- Handwheel on the lead screw of a small grinding vise.
- Datum: the screw's shoulder, z away from the vise.
- Shank: 9.97 mm diameter, 15.5 long, with a 4 mm cross hole at z = 5. The shoulder is 11.4 across.
- The vise's post ends 10.5 in front of the datum when closed; fingers need room there.
- The axis is 39.25 above the base and 24 from each side. The vise stands on any of these faces, so the knob must stay within them. It may be up to 50 long.
- Effort: 2 N m from oily fingers; 8 N m from a loose 5 mm bar. The bar can't swing past the chuck, so it needs a fresh hold every quarter turn.
- Coolant and grit. Yearly need: 1,500.

Fingers and bar both turn the knob by its head, and a plain hub joins this to the shank. The head is 40 mm across and 20 long, 4 mm inside the vise's sides. At 2 N m the fingers pull with 100 N at its rim, and a diamond knurl of 1.2 mm pitch keeps them from slipping. The hub, 26 mm across and 14 long, sets the head 24.5 mm from the post, which leaves the finger room.

Four 5.3 mm holes around the head's middle take the bar every quarter turn. They pass 2.5 mm beyond the point of the shank's bore. Holes of 5 mm would be no wider than the bar and leave it no play to slide in, least of all with grit about; these give it 0.3 mm.

The bore is 10 mm across and 17 deep, so the shank doesn't bottom and the hub seats on the shoulder. A 4 x 24 mm spring pin through hub and shank carries the torque: 8 N m / 9.97 mm = 0.8 kN at each shear plane. It ends 1 mm below the hub's surface.

All of it is turned, knurled and drilled from 11SMnPb30 bar, which cuts freely, and then blackened.

CAD program (CadQuery, mm):

```python
"""Knob."""

from math import cos, pi, radians, sin, tan
import cadquery as cq

BREAK = 0.3
DRILL_POINT = 140
HUB_D, HUB_L, HUB_FILLET = 26, 14, 2
KNOB_D, KNOB_L, KNOB_EDGE = 40, 34, 1
KNURL_PITCH, KNURL_ANGLE, KNURL_DEPTH = 1.2, 30, 0.4  # raised diamond knurl, DIN 82 RGE
KNOB_BORE, KNOB_BORE_DEPTH = 10, 17  # the hub seats on the screw's shoulder, which lines up the pin holes
BAR_CLEAR, BAR_SINK, BAR_Z, BAR_HOLES, BAR_ANGLE = 5.3, 7, (HUB_L + KNOB_L) / 2, 4, 30  # a loose 5 mm bar
PIN_D = 4
PIN_SINK = 6
PIN_Z = 5


def drill_tip(d):
    return d / 2 / tan(radians(DRILL_POINT / 2))


def turned(outline):
    """The solid that an outline of (radius, z) sweeps about z."""
    return cq.Workplane("XZ").polyline(outline).close().revolve(360, (0, 0, 0), (0, 1, 0))


def radial_plane(r, z, angle):
    """A workplane that faces outward at a radius, height and angle about z."""
    x, y = cos(radians(angle)), sin(radians(angle))
    return cq.Workplane(cq.Plane(origin=(r * x, r * y, z), xDir=(0, 0, -1), normal=(x, y, 0)))


def knurled_bar(d, length):
    """A round bar covered with four-sided pyramids; crests and roots alternate on a grid of half pitches."""
    around = range(2 * int(pi * d / KNURL_PITCH))
    along = range(round(2 * length * tan(radians(KNURL_ANGLE)) / KNURL_PITCH) + 1)

    def point(i, j):
        r = d / 2 - (i + j) % 2 * KNURL_DEPTH
        a = 2 * pi * i / len(around)
        return cq.Vector(r * cos(a), r * sin(a), length * j / along[-1])

    grid = [[point(i, j) for i in around] for j in along]
    flanks = [(grid[j][i], grid[j][(i + side) % len(around)], grid[row][i])
              for j in along for i in around[j % 2::2] for side in (-1, 1) for row in (j - 1, j + 1) if row in along]
    faces = [cq.Face.makeFromWires(cq.Wire.makePolygon(corners, close=True))
             for corners in (grid[0], *flanks, grid[-1])]
    return cq.Workplane(obj=cq.Solid.makeSolid(cq.Shell.makeShell(faces)))


# head, oversize until it is knurled
knob = (
    cq.Workplane("XY", origin=(0, 0, HUB_L))
    .circle(KNOB_D / 2 + KNURL_DEPTH)
    .extrude(KNOB_L - HUB_L)
    .edges("%CIRCLE")
    .chamfer(KNOB_EDGE + KNURL_DEPTH)
)
knob = knob.union(cq.Workplane("XY").circle(HUB_D / 2).extrude(HUB_L))
knob = knob.edges(cq.selectors.RadiusNthSelector(0)).edges(">Z").fillet(HUB_FILLET)
knob = knob.faces("<Z").edges().chamfer(KNOB_EDGE)

r = KNOB_BORE / 2
knob = knob.cut(turned([(0, 0), (r + BREAK, 0), (r, BREAK), (r, KNOB_BORE_DEPTH),
                        (0, KNOB_BORE_DEPTH + drill_tip(KNOB_BORE))]))

for angle in (90, 270):
    knob = knob.copyWorkplane(radial_plane(HUB_D / 2, PIN_Z, angle)).cskHole(PIN_D, PIN_SINK, 90, HUB_D / 2)

# holes for a tightening bar
for i in range(BAR_HOLES):
    angle = BAR_ANGLE + 360 * i / BAR_HOLES
    knob = knob.copyWorkplane(radial_plane(KNOB_D / 2, BAR_Z, angle)).cskHole(BAR_CLEAR, BAR_SINK, 90, KNOB_D / 2)

result = knob.intersect(knurled_bar(KNOB_D, KNOB_L))
```
